The lift motor at the top of a sonar mast needs a dry housing that also hangs it in line with its screw. The gear motor is 42 mm across and 114 mm long with its terminals, and has a 25 mm pilot 2.5 mm high and four M4 threads on a 32 mm circle. Below it hangs a coupling housing with a 25 mm spigot 3 mm high, held by the same screws and bedded against the floor in flange sealant. Above is the mast's head, with a 44 mm spigot 4 mm deep, bored out to 40 mm to clear the terminals, and four M4 screws on a 57 mm circle. A square tube 94 mm wide inside rises round the housing. The screw pulls with up to 470 N. Salt spray comes through openings in the mast; 20 a year.

Motor, coupling housing and head must share one axis, and turning gives that almost for free. The can is turned and bored from 6061-T6 bar and black anodised.

A single 25 mm bore in the floor centres the motor from above and the coupling housing from below. Their pilots need 2.5 + 3 = 5.5 mm, so the floor is 6 mm. The 44 mm main bore clears the motor by 1 mm all round and fits the head's spigot.

The outside is 66 mm, and the thick wall has a purpose: the rim holds an O-ring groove with the M4 threads outside it, so no water gets in past the screws. A groove 1.2 mm deep squeezes the 1.5 mm cord by 20%. The 470 N spreads to about 118 N a screw.

The can is 124 mm long, and 14 mm remains between it and the walls of the rising tube.

CAD program (build123d, mm):

```python
"""Motor can. Keeps the spray from the mast motor; an O-ring in its rim seals it under the mast head. One bore in its floor centres both the motor and the coupling housing. About the motor's face."""

import math
from build123d import *

PITCH = {3: 0.5, 4: 0.7, 5: 0.8, 6: 1.0, 8: 1.25, 12: 1.75, 16: 1.5}  # ISO 261; M16 x 1.5 is the gland thread of EN 60423
CLEAR = {3: 3.4, 4: 4.5, 5: 5.5, 6: 6.6, 8: 9.0, 12: 12.2, 16: 16.3}
GLAND_GROOVE = 1.2
CAN_D, CAN_BORE, CAN_L, CAN_FLOOR, CAN_PCD, MOTOR_PCD = 66, 44, 124, 6, 57, 32
PILOT_D = 25
CAN_RING = (46, 1.5)
UP = Vector(0, 0, 1)
CUT = Mode.SUBTRACT


def sin(degrees):
    return math.sin(math.radians(degrees))


def cos(degrees):
    return math.cos(math.radians(degrees))


def side(s):
    return Vector(0, s, 0)


def toward(point, way):
    """A place at the point whose z axis lies along way."""
    way = Vector(way)
    return Plane(point, x_dir=(1, 0, 0) if abs(way.X) < 1e-9 else side(1).cross(way), z_dir=way).location


def bolt_circle(d, z, start=45):
    return [(d / 2 * cos(a), d / 2 * sin(a), z) for a in range(start, 360, 90)]


def outline(points):
    """A face through (x, y) corners; a third number rounds that corner."""
    spots, edges, ends = [Vector(p[0], p[1]) for p in points], [], []
    for k, p in enumerate(spots):
        r = points[k][2] if len(points[k]) > 2 else 0
        back, on = (spots[k - 1] - p).normalized(), (spots[(k + 1) % len(spots)] - p).normalized()
        half = back.get_angle(on) / 2
        run = r * cos(half) / sin(half)
        ends.append((p + back * run, p + (back + on).normalized() * (r / sin(half) - r) if r else None, p + on * run))
    for (a, middle, b), (c, _, _) in zip(ends, ends[1:] + ends[:1]):
        edges += [Edge.make_three_point_arc(a, middle, b)] if middle is not None else []
        edges += [Edge.make_line(b, c)] if (c - b).length > 1e-6 else []
    face = Face(Wire(edges))
    return face if face.normal_at().Z > 0 else -face


def turned(profile, mode=Mode.ADD):
    """Revolves (radius, z) corners about the z axis."""
    revolve(Plane.XZ * outline(profile), Axis.Z, mode=mode)


def holes(d, points, way, depth, mode=CUT):
    """Holes that enter at the points, on a face that looks along way."""
    with Locations(*[toward(p, way) for p in points]):
        Cylinder(d / 2, depth, align=(Align.CENTER, Align.CENTER, Align.MAX), mode=mode)


def tapped(m, points, way, depth):
    """Blind tapped holes, drilled three pitches deeper than the thread."""
    holes(m, points, way, depth)
    holes(round(m - PITCH[m], 1), points, way, depth + 3 * PITCH[m])


top, pilot, bore, groove = CAN_L - CAN_FLOOR, PILOT_D / 2, CAN_BORE / 2, CAN_RING[0] / 2 + CAN_RING[1]
with BuildPart() as can:
    turned([(pilot, 0.4 - CAN_FLOOR), (pilot + 0.4, -CAN_FLOOR), (CAN_D / 2 - 1, -CAN_FLOOR), (CAN_D / 2, 1 - CAN_FLOOR), (CAN_D / 2, top), (groove, top), (groove, top - GLAND_GROOVE),
            (bore + 0.4, top - GLAND_GROOVE), (bore, top - GLAND_GROOVE - 0.4), (bore, 0), (pilot, 0)])
    holes(CLEAR[4], bolt_circle(MOTOR_PCD, 0), UP, CAN_FLOOR)
    tapped(4, bolt_circle(CAN_PCD, top), UP, 11.5)

result = can.part
```
